At each end of a motor's stator the coils lie in two rings, one round the other, and belong to different phases with 460 V between them. This piece insulates one half of the circle between the rings.

Heights are above the stack's end face, radii from the shaft axis. The inner ring of coils ends at radius 36.6 and the outer begins at 37.2. Both have their crowns at height 25. Where a ring's coils rise from the slots, it begins at height 7; where they bridge from slot to slot, its edge beside this piece begins at 11.2. At no angle do both rings begin at 7. A second film, between radii 36.92 and 37.17, covers 200° centred on the opposite side, and the two must leave no open seam.

The piece is laid in after winding. At one end of the stator, sleeved jumpers already cross from ring to ring, with their undersides 3 mm above the crowns at this radius. Lacing and varnish hold everything afterwards. Expect up to 130 °C. Two per motor, 6,000 a year.

Only 0.6 mm lies between the coil rings, and a second film takes part of it. I use PET film of 0.25 mm, from radius 36.63 to 36.88. That clears the coils by 0.03 mm and the other film by 0.04 mm.

A closed ring couldn't be laid in under jumpers that are already there, but an open strip can be slid round. It covers 200°. With the opposite film's 200°, the two overlap by 20° at each end, or about 13 mm, so an arc would have to creep along the lap.

The strip starts at height 7, where the rising coils begin, and ends at 27.5. So it reaches 4.2 mm below the edge of the bridging coils, stands 2.5 mm above the crowns and still passes under the jumpers. That makes a plain rectangle of about 128 × 20.5 mm, die cut and rolled to its curve.

The part in FreeCAD (millimetres):

```python
"""Inner separator. z = 0 is its lower edge, at height 7 above the stack's end face."""

import FreeCAD as App
import Part
from FreeCAD import Vector

TIERS = [(28.8, 36.6), (37.2, 44.5)]  # radii of the end turns
TIER_FROM = 7
TIER_TO = 25
FILM_T, FILM_PLAY, FILM_TO = 0.25, 0.03, TIER_TO + 2.5
SEPARATOR_ARC = 200  # degrees: two strips lap each other at both ends


def section(points):
    """Half of the section of a round piece, from points as (radius, z)."""
    corners = [Vector(x, 0, z) for x, z in points]
    return Part.Face(Part.makePolygon(corners + corners[:1]))


SEPARATOR_RADII, SEPARATOR_W = [TIERS[0][1] + FILM_PLAY, TIERS[1][0] - FILM_PLAY - FILM_T], FILM_TO - TIER_FROM


def film(r, wide):
    return section([(r, 0), (r + FILM_T, 0), (r + FILM_T, wide), (r, wide)])


r = SEPARATOR_RADII[0]

edge = film(r, SEPARATOR_W)
strip = edge.revolve(Vector(0, 0, 0), Vector(0, 0, 1), SEPARATOR_ARC)

result = strip
Part.show(result)
```
